- Holds a screw motor on the end of a small linear slide, with the screw in line with the rail. Needed: 300 a year.
- Datum: slide's back face and centre line.
- Slide end: 30 wide, 13 high, threads M3 at ±11, 3.8 up. Dowels of 2.5 mm at ±5.5, 3 up, stand out 2.8 mm.
- NEMA 11 motor, axis 21.3 up: body 28 square, pilot 22 mm across and 2 high, four M2.5 on a 23 square.
- A 12 mm ball nut, already on the screw, must pass through.
- On the slide's side nothing may stand out around the motor screws, as a carriage runs up close.
- Thrust along the screw: 200 N at peak, either way.

Alignment comes from two fits: the motor's pilot and the two dowels. Both are milled in one set-up in 6061, so the screw's height over the rail does not depend on the M3 screws.

The plate is 30 x 36 mm and 4 mm thick. Thrust of 200 N acts 17.5 mm above the fixing screws. On the 18 mm of width left between the holes there, that gives about 72 MPa, against a yield near 240.

The pilot recess is 2.2 mm deep. A 12.5 mm hole in its middle passes the ball nut, so motor, screw and nut go in as one unit. The M2.5 heads sink 2.5 mm into the carriage side and stay flush.

The M3 heads sit on the motor's side, below its body. The dowel holes are 0.03 mm over size to slip on. The plate is black anodised.

CAD program (CadQuery, mm):

```python
"""Motor plate."""

import cadquery as cq

SIDES = (-1, 1)


def corners(a, b, x=0, y=0):
    """The four corners of a rectangle a by b about (x, y)."""
    return [(x + i * a / 2, y + j * b / 2) for i in SIDES for j in SIDES]


CLEAR = {2: 2.4, 2.5: 2.9, 3: 3.4, 4: 4.5, 5: 5.5, 6: 6.6}
COUNTERBORE = {2: 4.2, 2.5: 5, 3: 6, 4: 8, 5: 10, 6: 11}
LEAD_IN = 0.3
PIN_PLAY = 0.03
PILOT_D = 22
SLIDE_W = 30
SCREW_W = 21.3
MOTOR_PLATE_T = 4
MOTOR_PLATE_H = 36
END_SCREWS = [(-11, 3.8), (11, 3.8)]
DOWEL_D = 2.5
END_DOWELS = [(-5.5, 3), (5.5, 3)]
NUT_D = 12
NEMA11_HOLES = corners(23, 23)


def make_motor_plate():
    """Across the slide (x), up from its back (y); the motor lies against z = 0. The middle hole passes over the ball nut."""
    return (
        cq.Workplane("XY")
        .box(SLIDE_W, MOTOR_PLATE_H, MOTOR_PLATE_T, centered=(True, False, False))
        .moveTo(0, SCREW_W)
        .circle(PILOT_D / 2)
        .cutBlind(2.2)
        .faces(">Z")
        .workplane(origin=(0, 0, 0))
        .pushPoints(END_DOWELS)
        .hole(DOWEL_D + PIN_PLAY)
        .faces("<Z or >Z")
        .edges("%CIRCLE")
        .chamfer(LEAD_IN)
        .faces(">Z")
        .workplane(origin=(0, 0, 0))
        .pushPoints(END_SCREWS)
        .hole(CLEAR[3])
        .faces(">Z")
        .workplane(origin=(0, SCREW_W, 0))
        .hole(NUT_D + 0.5)
        .faces(">Z")
        .workplane(origin=(0, SCREW_W, 0))
        .pushPoints(NEMA11_HOLES)
        .cboreHole(CLEAR[2.5], COUNTERBORE[2.5], 2.5)
    )


result = make_motor_plate()
```
